- Purpose: anchor the outer end of a hairspring on the rear side of a brass plate.
- The plate is 1.5 mm thick and has a 2.0 mm hole for the part. Nothing may stand proud in front.
- The hairspring is bronze strip, 0.1 mm thick and 0.5 mm wide, standing on edge. Its middle runs 1.5 mm behind the plate's rear face, and its near side passes 0.8 mm from the hole's axis.
- The strip is joined with heat after the movement is built, so it must lie in place by itself at the right height.
- A wheel turns 2.7 mm behind the plate, its rim 1.7 mm from the axis.
- The pull is about 0.01 N. The fitter should not have to align the part.
- 8,000 a year.

Since nobody should have to align it, everything on the stud is round and works at any angle. It is turned from free-cutting brass, which solders readily to bronze.

A 2.03 mm spigot, 1.5 mm long, is pressed into the 2.0 mm hole and ends flush in front. Behind the plate a 2.6 mm shoulder stands 1.25 mm high. The strip's front edge rests on it, which puts the strip's middle at 1.5 mm.

From there a 1.6 mm tip continues to 2.2 mm. The strip lies flat against its side, so step and tip hold it in two directions for soldering. The tip passes the strip's far edge by 0.45 mm, giving the solder a corner to fill, and still ends 0.5 mm before the level of the wheel. With a pull of 0.01 N, strength plays no part.

The model, in FreeCAD:

```python
"""Stud. The hairspring's leg lies on its step and upright against its tip, however the stud is turned."""

import FreeCAD as App
import Part
from FreeCAD import Vector

EDGE = 0.3
TURNED_PRESS = 0.03
PLATE_SEAT = 9.5
HAIR_LEVEL = 8
HAIR_W = 0.5
STUD_D, STUD_L, STUD_HOLE, STUD_TIP_D = 2.6, 2.2, 2, 1.6
PLATE_T = 1.5

step = HAIR_LEVEL + HAIR_W / 2 - PLATE_SEAT
tip = Part.makeCylinder(STUD_TIP_D / 2, step + STUD_L, Vector(0, 0, -STUD_L))
body = Part.makeCylinder(STUD_D / 2, -step, Vector(0, 0, step))
peg = Part.makeCylinder((STUD_HOLE + TURNED_PRESS) / 2, PLATE_T)
peg = peg.makeChamfer(EDGE, [e for e in peg.Edges if e.CenterOfMass.z > PLATE_T - 0.01])
stud = body.multiFuse([tip, peg]).removeSplitter()

result = stud
Part.show(result)
```
